Design the pin on which a solar tracker's table tilts. There are three hinges in line, each with its own pin, so we need 900 a year.

Two steel ears, 6 mm thick, stand with their inner faces 78 mm apart and have 25.4 mm holes. Between them sits the rafter's pivot block with two polymer-lined bushes of 25 mm bore. The bushes are 30 mm long and their middles lie 40 mm apart. Their collars have only 1 mm of end play in all between the ears, and this must remain after the pin is secured.

The table swings slowly through 60 degrees. The middle hinge is the worst: the actuator pulls with 17.5 kN and a third of the 17.5 kN wind load comes on top, so take 23 kN. The pin is fitted on site with hand tools, and lives in rain and dust.

Each end carries 11.5 kN. From the middle of an ear to the middle of the nearer bush is 22 mm, so the pin bends with 253 N m. At 24.92 mm diameter that is 167 MPa, which plain C45 carries. The diameter leaves 0.08 mm of play in the bushes.

The shank is 90 mm long, equal to the ears' outside width. The washer seats on the shank's shoulder, so tightening the nut can't draw the ears in and use up the end play.

Beyond the shoulder the pin steps down to an M16 end, 28 mm long, for washer and locknut. A groove 3.15 mm wide lets the threading tool run out. The shank's end is bevelled to find the bushes.

The head is a 32 mm hexagon, 10 mm high. Turning the pin from hexagon bar gives the spanner flats without milling. Zinc plating protects it and is thin enough for the fit.

The model, in FreeCAD:

```python
"""Hinge pin."""

import FreeCAD as App
import Part
from FreeCAD import Vector
from math import cos, radians, sin, tan

EAR_T = 6
BLOCK_L = 70
HINGE_PIN_D = 25
PIN_PLAY = 0.08
PIN_HEAD_H = 10
PIN_RELIEF = 3.15
HINGE_BUSH = (HINGE_PIN_D, 32, 30, 45, 3.5)  # bore, outside, length, collar, its thickness
EAR_GAP = BLOCK_L + 2 * HINGE_BUSH[4] + 1
HINGE_GRIP = EAR_GAP + 2 * EAR_T
HINGE_PIN = (HINGE_PIN_D, HINGE_GRIP, 16, 32)  # shank, grip, thread, across flats
PITCH = {2: 0.4, 3: 0.5, 4: 0.7, 5: 0.8, 6: 1, 8: 1.25, 10: 1.5, 12: 1.75, 16: 2}


def half_section(*points):
    """The (r, z) outline of a turned piece."""
    corners = [Vector(r, 0, z) for r, z in points]
    return Part.Face(Part.makePolygon(corners + corners[:1]))


def turned(*points):
    return half_section(*points).revolve(Vector(0, 0, 0), Vector(0, 0, 1), 360)


def hexagon(flats):
    r = flats / 2 / cos(radians(30))
    corners = [Vector(r * cos(radians(a)), r * sin(radians(a)), 0) for a in range(0, 360, 60)]
    return Part.Face(Part.makePolygon(corners + corners[:1]))


def hex_head(flats, high):
    head = hexagon(flats).extrude(Vector(0, 0, high))
    return head.cut(turned((flats / 2, high), (flats, high), (flats, high - flats / 2 * tan(radians(30)))))


def pin_outline(d, grip, thread):
    """(r, z) from the tip to the head: a thread for washer and locknut, its relief, the plain shank."""
    r, shoulder, end, core = (d - PIN_PLAY) / 2, -grip, -grip - 1.75 * thread, thread / 2 - 0.75 * PITCH[thread]
    return [(core, end), (thread / 2, end + 1.5), (thread / 2, shoulder - PIN_RELIEF), (core, shoulder - PIN_RELIEF), (core, shoulder),
            (r - 0.5, shoulder), (r, shoulder + 1.5), (r, 0)]


def headed_pin(outline, flats):
    shank = turned((0, outline[0][1]), *outline, (0, 0))
    return hex_head(flats, PIN_HEAD_H).fuse(shank).removeSplitter()


result = headed_pin(pin_outline(*HINGE_PIN[:3]), HINGE_PIN[3])
Part.show(result)
```
